Background: the fingertips of a prosthetic hand are hard plastic and need a soft gripping face that holds cups, cards and small objects.

Measured from the fingertip's hinge axis, along the finger (6 mm less on the little finger):
- The gripping face runs from about 31 mm to the round end at 52 mm. The finger there narrows from 14 to about 11 mm, and its underside falls from 7.5 to 11 mm below the axis before it rounds up into the end.
- The plastic offers a nearly flat seat, 3.2 mm below the axis at 33 mm and 5 mm below it at 52 mm.
- Above the seat it is solid, with room for a recess 6 mm deep at 35 mm, falling to 3.5 mm at 47 mm.
- Grip force up to 11 N, also sideways.
- Skin grease, food and dust.
- 800 a year, the same part on all four fingers.

Grip and tolerance of grease point to NBR. It continues the finger's outline below the seat, which gives 4 to 6 mm of rubber to yield round an object.

A bond on a flat seat alone would be peeled by sideways pulls. So a boss, 11.5 × 6.4 mm at its top, stands up into the fingertip, about 5 mm high toward the hinge and 2.7 mm toward the tip, where the plastic gets thin. Its sides taper, so it leaves the mould and finds its recess easily. Sideways force then bears on the boss and the adhesive only has to keep the pad in.

Seven grooves cross the face at 2.2 mm pitch, 0.9 mm wide and 0.4 mm deep. The ribs between them give edges that grip, and the grooves are shallow enough to wipe clean.

Compression moulding suits 800 thick, simple pieces. The mould parts along the pad's middle.

CAD program (FreeCAD, mm):

```python
"""Finger pad."""

import FreeCAD as App
import Part
from FreeCAD import Vector
import math


DISTAL = [  # y toward the back, z across
    (5, -7, 6.8, -8, 8, 2.7), (12, -7, 7, -8.2, 8.2, 2.7), (22, -7, 6.6, -8, 8, 2.7), (33, -7.5, 5.4, -7, 7, 2.7),
    (37, -8.3, 3.7, -6.6, 6.6, 2.8), (45, -10.3, 1.5, -5.9, 5.9, 2.8), (52, -12.3, -1, -5.4, 5.4, 2.6)]
TIP_DOME = 5
PAD_SEAT = [(30.5, -9), (33, -3.2), (54, -5.2)]  # where the rubber meets the fingertip
PAD_KEY = (35.5, 47, 3.2)  # from, to, half width
RIB_PITCH, RIB_GAP, RIB_DEEP = 2.2, 0.9, 0.4


def oblong(x0, x1, y0, y1, radius):
    """A closed wire in XY with rounded corners."""
    centres = [(x1 - radius, y1 - radius), (x0 + radius, y1 - radius), (x0 + radius, y0 + radius), (x1 - radius, y0 + radius)]
    arcs = [Part.makeCircle(radius, Vector(x, y, 0), Vector(0, 0, 1), 90 * k, 90 * k + 90) for k, (x, y) in enumerate(centres)]
    edges = []
    for arc, following in zip(arcs, arcs[1:] + arcs[:1]):
        edges += [arc, Part.makeLine(arc.Vertexes[-1].Point, following.Vertexes[0].Point)]
    return Part.Wire(edges)


def spline(points, start, end):
    """A cubic spline edge through points at parameters 0, 1, 2..., with the given end derivatives."""
    last = len(points) - 1
    poles = [points[0], points[0] + start * (1 / 3), *points[1:-1], points[-1] - end * (1 / 3), points[-1]]
    for _ in range(50):
        for i in range(1, last):
            a, b = 3 if i == 1 else 2, 3 if i == last - 1 else 2
            poles[i + 1] = (points[i] * 12 - poles[i] * a - poles[i + 2] * b) * (1 / (12 - a - b))
    curve = Part.BSplineCurve()
    curve.buildFromPolesMultsKnots(poles, [4] + [1] * (last - 1) + [4], [float(k) for k in range(last + 1)], False, 3)
    return curve.toShape()


def section(x, y0, y1, z0, z1, n, mid, slope, count):
    """The outline across X at x: y0 to y1 wide at height mid, z0 to z1 high; both halves lean in by the draft."""
    y, edges = (y0 + y1) / 2, []
    for high, power in zip((z1 - mid, z0 - mid), n):
        lean = min(slope * abs(high), 0.3 * (y1 - y0))
        fine = []
        for k in range(401):
            t = k * math.pi / 400
            r = abs(math.sin(t)) ** (2 / power) if 0 < k < 400 else 0
            reach = y1 - y - lean * r if math.cos(t) > 0 else y0 - y + lean * r
            fine.append(Vector(x, y + reach * abs(math.cos(t)) ** (2 / power), mid + high * r))
        run = [0]
        for a, b in zip(fine, fine[1:]):
            run.append(run[-1] + (b - a).Length)
        points, i = [fine[0]], 0
        for k in range(1, count):
            s = run[-1] * k / count
            while run[i + 1] <= s:
                i += 1
            points.append(fine[i] + (fine[i + 1] - fine[i]) * ((s - run[i]) / (run[i + 1] - run[i])))
        points.append(fine[-1])
        size = run[-1] / count / math.hypot(lean, high)
        edges.append(spline(points, Vector(0, -lean, high) * size, Vector(0, -lean, -high) * size))
    return Part.Wire(edges)


def domed(rows, depth):
    """The same rows, closed by a dome over the last depth."""
    fine, end = even(rows, 400), rows[-1][0]
    out = [r for r in fine[::20] if r[0] < end - depth - 1]
    for angle in range(0, 85, 7):
        f, along = math.cos(math.radians(angle)), math.sin(math.radians(angle))
        x = end - depth * (1 - along)
        _, y0, y1, z0, z1, n, mid = min(fine, key=lambda r: abs(r[0] - x))
        y = (y0 + y1) / 2
        out.append((x, y + (y0 - y) * f, y + (y1 - y) * f, mid + (z0 - mid) * f, mid + (z1 - mid) * f, n, mid))
    return out


def blend(rows, steps, count):
    """Rows at even steps, on curves that pass through the given ones without overshooting them."""
    rates = [[(v - u) / h for u, v in zip(a, b)] for a, b, h in zip(rows, rows[1:], steps)]
    slopes = [rates[0], *([2 * p * q / (p + q) if p * q > 0 else 0 for p, q in zip(a, b)] for a, b in zip(rates, rates[1:])), rates[-1]]
    out = []
    for i in range(count):
        s, k = i * sum(steps) / (count - 1), 0
        while k < len(steps) - 1 and s > steps[k]:
            s, k = s - steps[k], k + 1
        t, h = s / steps[k], steps[k]
        out.append([(1 + 2 * t) * (1 - t) ** 2 * a + t * (1 - t) ** 2 * h * p + t * t * (3 - 2 * t) * b + t * t * (t - 1) * h * q
                    for a, b, p, q in zip(rows[k], rows[k + 1], slopes[k], slopes[k + 1])])
    return out


def even(rows, count):
    flat = [(*r[:5], *(r[5] if isinstance(r[5], tuple) else (r[5], r[5])), r[6]) for r in rows]
    steps = [math.hypot(b[0] - a[0], max(abs(v - u) for u, v in zip(a[1:5], b[1:5]))) for a, b in zip(flat, flat[1:])]
    return [(*r[:5], (r[5], r[6]), r[7]) for r in blend(flat, steps, count)]


def body(rows, wall, dome, draft, count=12):
    """A smooth solid along X through rows, closed by a dome. With wall: the room inside, which runs 1 past the open end."""
    if wall:
        near = lambda k: (rows[max(k - 1, 0)], rows[min(k + 1, len(rows) - 1)])
        slope = lambda k, i: (near(k)[1][i] - near(k)[0][i]) / (near(k)[1][0] - near(k)[0][0])
        rows = [(r[0], *(r[i] + wall * math.hypot(1, slope(k, i)) * (1 if i % 2 else -1) for i in range(1, 5)), *r[5:]) for k, r in enumerate(rows)]
        rows = [(rows[0][0] - 1, *rows[0][1:]), *rows[1:-1], (rows[-1][0] - wall, *rows[-1][1:])]
    rows = [(*r, (r[3] + r[4]) / 2) for r in rows]
    rows = even(domed(rows, dome - wall), 32)
    wires = [section(*r, math.tan(math.radians(draft)), count) for r in rows]
    return Part.makeLoft(wires, True, False, False, 8)


def distal_body(wall=0.0):
    return body(DISTAL, wall, TIP_DOME, draft=1.5)


def pad_side():
    return [(PAD_SEAT[0][0] - 2, -20), *PAD_SEAT, (PAD_SEAT[-1][0] + 1, -20)]


def pad_key():
    """The drafted boss that keys the pad into the fingertip."""
    start, end, half = PAD_KEY
    upright = App.Rotation(Vector(1, 0, 0), 90)
    bottom = oblong(start - 0.6, end + 0.6, -half - 0.3, half + 0.3, 2.3)
    bottom.Placement = App.Placement(Vector(0, -5.5, 0), upright)
    top = oblong(0, end - start, -half, half, 2)
    top.Placement = App.Placement(Vector(start, 1.6, 0), App.Rotation(Vector(0, 0, 1), -17) * upright)
    return Part.makeLoft([bottom, top], True, True)


def rib_gaps(places, under):
    """The grooves between a pad's ribs: a slab across it at each place, outside the body under them."""
    return [Part.makeBox(RIB_GAP, 20, 40, Vector(x, -21, -20)).cut(under) for x in places]


points = [Vector(x, y, -11) for x, y in pad_side()]
side = Part.Face(Part.makePolygon(points + points[:1])).extrude(Vector(0, 0, 22))

part = distal_body().common(side)
part = part.cut(rib_gaps([34.5 + k * RIB_PITCH for k in range(7)], distal_body(RIB_DEEP)))
part = part.fuse(pad_key()).removeSplitter()

result = part
Part.show(result)
```
